- Holds two flat plates of a small drone body 20 mm apart and ties them together.
- Datum: top face of the lower plate, on the pillar's own axis.
- From below, an M3 screw stands 5 mm above the lower plate.
- From above, an M3 countersunk screw reaches 6 mm below the underside of the upper plate.
- Both are tightened to 0.4 N m, which pulls about 670 N.
- The plates' edges come within about 4 mm of the axis, and the pillar should not overhang them.
- Trainees undo the upper screw often. Mass should be low.
- 2,000 a year, indoors.

Clamping by the screws is the main load, and the threads must survive repeated use, so I choose 7075-T6 aluminium. It is light and holds a thread well.

A round pillar 4.7 mm across leaves a wall of 0.85 mm round an M3 thread. Its section there is π/4 × (4.7² − 3²) = 10.3 mm², so 670 N gives 65 MPa, far below what the alloy bears. It also stays well inside the plates' edges.

Each end is tapped 7 mm deep, 1 mm more than the longer screw needs, so neither screw bottoms. The tap drill goes 8 mm deep. With their points the two bores leave about 2.5 mm of solid metal between them.

Both ends are the same, so the pillar can't be fitted upside down. Turned from bar, it needs only facing, drilling, tapping and edge breaks of 0.15 mm.

The model, in FreeCAD:

```python
"""Middle standoff."""

from math import radians, tan

import FreeCAD as App
import Part
from FreeCAD import Vector

PLATE = 2.0
ARM = 3.0
BAY = 20.0                      # clear height over the deck
DECK_TOP = ARM + PLATE
ROOF = DECK_TOP + BAY           # clear height of the camera bay
EDGE_BREAK = 0.15
DRILL_POINT = 118
THIN_POST, THICK_POST = 3.5, 4.7
POSTS = {"Nose standoff": (THIN_POST, ROOF, 2), "Middle standoff": (THICK_POST, BAY, 3), "Tail standoff": (THIN_POST, BAY, 2)}     # diameter, length, thread
POST_THREAD = {2: 5.0, 3: 7.0}  # tapped depth by thread size
POST_DRILL = {2: (1.6, 6.0), 3: (2.5, 8.0)}     # tap drill and its depth


def standoff(d, length, size):
    """A round pillar, tapped at both ends."""
    core, deep = POST_DRILL[size]
    post = Part.makeCylinder(d / 2, length)
    post = post.makeChamfer(EDGE_BREAK, [e for e in post.Edges if isinstance(e.Curve, Part.Circle)])
    point = core / 2 / tan(radians(DRILL_POINT / 2))
    bore = Part.makeCylinder(size / 2, POST_THREAD[size]).multiFuse([
        Part.makeCone(size / 2 + EDGE_BREAK, size / 2, EDGE_BREAK),
        Part.makeCylinder(core / 2, deep),
        Part.makeCone(core / 2, 0, point, Vector(0, 0, deep)),
    ])
    top_bore = bore.mirror(Vector(0, 0, length / 2), Vector(0, 0, 1))
    return post.cut(bore).cut(top_bore).removeSplitter()


result = standoff(*POSTS['Middle standoff'])
Part.show(result)
```
